The last gear of a servo turns the steering horn 90° each way with up to 0.35 N m; heights are from the servo's base, on the gear's axis. A 10-tooth glass-filled nylon pinion (module 0.6, 25°, shift +0.15, teeth thinned 0.04 mm) drives it at 2.7 : 1 on 11.1 mm centres from Z 25.7 to 30, beneath a 14.7 mm wheel on the pinion's axis from Z 30.5; it runs on a 4.92 mm post of glass-filled nylon, from a shoulder at Z 24.2 to Z 28.4, and in a 6 mm sintered bronze bush from Z 34.5 to 37, inside walls 8.8 mm from the axis. It also turns a potentiometer blade, 1.6 x 3 mm with its tip at Z 31.4, without backlash, meets stops at 95° each way from the side away from the pinion, which hang down to Z 30.5 outside 4 mm radius, and carries a 25-tooth, 5.9 mm horn with a 2.5 mm thread-forming screw between Z 37.9 and about 42, 100,000 a year.

Wheel, shaft, spline and stop in one acetal moulding save any joint between teeth and horn, and acetal runs well against bronze. Its wear against the glass-filled pinion and post is to be tested.

The ratio gives 27 teeth, 17.2 mm across, which leaves 0.2 mm to the walls. The face is 4.3 mm wide for 0.35 / 0.0081 = 43 N. Pockets 1.35 mm deep on both sides leave a 1.6 mm web and a rim about as thick, so the wheel cools evenly.

The bore is 5.0 mm and the journal 5.92 mm, each with 0.08 mm of play. The spline's root is 5.35 mm round a 2 mm screw pilot, and stall twists it to about 12 MPa.

The lug is 2 mm wide and reaches 6.8 mm radius, so it overlaps the stops by 2.8 mm. The blade's slot is 1.8 mm wide, and four crush beads narrow it to 1.52 mm. They take up the backlash without needing a tight slot.

The part in CadQuery (millimetres):

```python
"""Output gear."""

import math
import cadquery as cq

DRAFT = 1
DEEP_DRAFT = 0.6
INSIDE_R = 0.35
LEAD_IN = 0.3
JOURNAL_PLAY = 0.08
END_PLAY, GEAR_GAP = 0.2, 0.5  # of the gears along their axes, and between wheels that pass
BEAD_D, BEAD_CRUSH = 0.7, 0.04  # crush beads grip the potentiometer's blade
STAGES = [(0.3, 9, 51, 20, 0.4, 1), (0.3, 10, 50, 25, 0.25, 1.7), (0.5, 8, 28, 25, 0.3, 3), (0.6, 10, 27, 25, 0.15, 4.3)]
TOOTH_STOCK = [(0, -0.08), (0.01, -0.06), (0.06, -0.1), (-0.04, 0)]
ROOT_ROUNDS = (0.25, 0.5)  # their height in modules, on pinions and on wheels
FACES = [stage[-1] for stage in STAGES]
POT_SHAFT_D = 3
POT_BLADE_T = 1.6
POT_TIP_Z = 31.4
SLOT_FLOAT = 0.4
SLOT_ROOM, SLOT_BEAD_L, SLOT_BEAD_PITCH = 0.2, 1.6, 1.8  # beside the blade, and the beads that bridge it
POST_D = 5
POST_TOP_Z = 28.4
FIRST_Z = 22
SECOND_Z = FIRST_Z + FACES[0] + GEAR_GAP
OUTPUT_Z = SECOND_Z + FACES[1] + GEAR_GAP
HUB_D, HUB_Z, RIM_MODULES, WEB_T = 7, 24.6, 2.7, 1.6
POCKET_DEPTH = (FACES[3] - WEB_T) / 2
LUG_W = 2
LUG_R = 6.8
LUG_TOP = 33.3
BUSH_Z = 34.5
BUSH_L = 2.5
JOURNAL_D = 6
HUB_TOP = BUSH_Z - END_PLAY
SPLINE_TEETH, SPLINE_D, SPLINE_ROOT_D, TIP_Z = 25, 5.9, 5.35, 41.8
HORN_PILOT_D, HORN_PILOT_L, HORN_MOUTH_D = 2, 7, 2.5
CORE_HOLE_D = 1.5  # from the pilot down to the slot


def level(z):
    return cq.Workplane("XY", origin=(0, 0, z))


def lean(height, angle=DRAFT):
    """How far a drafted wall moves in over that height."""
    return abs(height) * math.tan(math.radians(angle))


def polar(radius, angle):
    return radius * math.cos(angle), radius * math.sin(angle)


def turned(points):
    """A section in X and Z, revolved about the Z axis."""
    return cq.Workplane("XZ").polyline(points).close().revolve(360, (0, 0, 0), (0, 1, 0))


def peg(d, root, tip, angle=DRAFT):
    """Round boss or cored hole: d across at the level root, narrowing toward the level tip."""
    return turned([(0, root), (d / 2, root), (d / 2 - lean(tip - root, angle), tip), (0, tip)])


def gear_sizes(stage, wheel):
    """Module, teeth, shift, and the root and tip radii of one gear of a stage."""
    module, pinion_teeth, wheel_teeth, _, shift, _ = STAGES[stage]
    teeth, shift = (wheel_teeth, -shift) if wheel else (pinion_teeth, shift)
    return module, teeth, shift, module * (teeth / 2 + shift - 1.25), module * (teeth / 2 + shift + 1)


def gear_outline(stage, wheel, z):
    """Involute teeth. A pinion has a tooth on +X, a wheel a gap."""
    module, teeth, shift, root, tip = gear_sizes(stage, wheel)
    alpha = math.radians(STAGES[stage][3])
    base = module * teeth / 2 * math.cos(alpha)
    thickness = math.pi / 2 + 2 * shift * math.tan(alpha) + TOOTH_STOCK[stage][wheel] / module
    foot = root + ROOT_ROUNDS[wheel] * module
    start, step = foot if wheel else max(foot, base), 2 * math.pi / teeth

    def half_tooth(radius):
        roll = math.acos(min(base / radius, 1))
        return thickness / teeth + math.tan(alpha) - alpha - math.tan(roll) + roll

    shares = [(0, 0.45, 1)] if wheel else [(0, 0.1, 0.3), (0.3, 0.62, 1)]
    flank = [[start + share * (tip - start) for share in arc] for arc in shares]
    outline = level(z).moveTo(*polar(foot, wheel * step / 2 - half_tooth(start)))
    for k in range(teeth):
        middle = (k + wheel / 2) * step
        if start > foot:
            outline = outline.lineTo(*polar(start, middle - half_tooth(start)))
        for _, mid, high in flank:
            outline = outline.threePointArc(polar(mid, middle - half_tooth(mid)), polar(high, middle - half_tooth(high)))
        outline = outline.threePointArc(polar(tip, middle), polar(tip, middle + half_tooth(tip)))
        for low, mid, _ in reversed(flank):
            outline = outline.threePointArc(polar(mid, middle + half_tooth(mid)), polar(low, middle + half_tooth(low)))
        if start > foot:
            outline = outline.lineTo(*polar(foot, middle + half_tooth(start)))
        outline = outline.threePointArc(
            polar(root, middle + step / 2), polar(foot, middle + step - half_tooth(start))
        )
    return outline.close()


def rim_radius(stage):
    """The inside of the rim under a wheel's teeth."""
    module, _, _, root, _ = gear_sizes(stage, True)
    return root - RIM_MODULES * module


def ring_pocket(inner, outer, mouth, floor):
    """Drafted ring that cores out a wheel."""
    draft = lean(mouth - floor, 3)
    ring = turned([(inner, mouth), (outer, mouth), (outer - draft, floor), (inner + draft, floor)])
    return ring.faces("<Z" if floor < mouth else ">Z").edges().fillet(INSIDE_R)


rim, top, journal_top = rim_radius(3), OUTPUT_Z + FACES[3], BUSH_Z + BUSH_L + 0.2

# Wheel, hub and stop lug
lug_height = LUG_TOP - top + POCKET_DEPTH
lug = (
    level(top - POCKET_DEPTH)
    .center(-LUG_R / 2, 0)
    .rect(LUG_R, LUG_W + 2 * lean(lug_height))
    .extrude(lug_height, taper=DRAFT)
)
gear = (
    gear_outline(3, True, OUTPUT_Z)
    .extrude(FACES[3])
    .cut(ring_pocket(HUB_D / 2, rim, top, top - POCKET_DEPTH))
    .cut(ring_pocket(HUB_D / 2, rim, OUTPUT_Z, OUTPUT_Z + POCKET_DEPTH))
    .union(peg(HUB_D, top, HUB_TOP))
    .union(peg(HUB_D, OUTPUT_Z, HUB_Z))
    .union(lug)
    .union(peg(JOURNAL_D - JOURNAL_PLAY, HUB_TOP, journal_top, angle=0))
)

step = 2 * math.pi / SPLINE_TEETH
tooth = [(SPLINE_ROOT_D, -0.42), (SPLINE_D, -0.1), (SPLINE_D, 0.1), (SPLINE_ROOT_D, 0.42)]
spline = (
    level(journal_top)
    .polyline([polar(d / 2, (k + part) * step) for k in range(SPLINE_TEETH) for d, part in tooth])
    .close()
    .extrude(TIP_Z - journal_top)
)
gear = (
    gear.union(spline)
    .cut(turned([(SPLINE_D / 2 - 0.2, TIP_Z), (SPLINE_D / 2 + 0.1, TIP_Z - 0.3), (SPLINE_D / 2 + 0.1, TIP_Z)]))
    .cut(peg(HORN_PILOT_D, TIP_Z, TIP_Z - HORN_PILOT_L, angle=0))
    .cut(peg(HORN_MOUTH_D, TIP_Z, TIP_Z - LEAD_IN, angle=45))
    .cut(peg(CORE_HOLE_D, POT_TIP_Z + SLOT_FLOAT, TIP_Z, angle=DEEP_DRAFT))
)

# Bore for the post, and a slot for the potentiometer's blade, which four crush beads hold without backlash
slot = (
    level(POST_TOP_Z)
    .rect(POT_BLADE_T + SLOT_ROOM, POT_SHAFT_D + SLOT_FLOAT)
    .extrude(POT_TIP_Z + SLOT_FLOAT - POST_TOP_Z)
)
beads = (
    level(POT_TIP_Z + SLOT_FLOAT)
    .rarray(POT_BLADE_T + BEAD_D - 2 * BEAD_CRUSH, SLOT_BEAD_PITCH, 2, 2)
    .circle(BEAD_D / 2)
    .extrude(-SLOT_BEAD_L)
)
mouth = POT_BLADE_T / 2 + 0.25
slot_lead_in = (
    cq.Workplane("XZ", origin=(0, 0, POST_TOP_Z))
    .polyline([(-mouth, 0), (mouth, 0), (mouth - 0.3, 0.3), (0.3 - mouth, 0.3)])
    .close()
    .extrude((POT_SHAFT_D + SLOT_FLOAT) / 2, both=True)
)
result = (
    gear.cut(peg(POST_D, HUB_Z, POST_TOP_Z, angle=0))
    .cut(peg(POST_D + 0.5, HUB_Z, HUB_Z + 0.3, angle=45))
    .cut(slot)
    .union(beads)
    .cut(slot_lead_in)
)
```
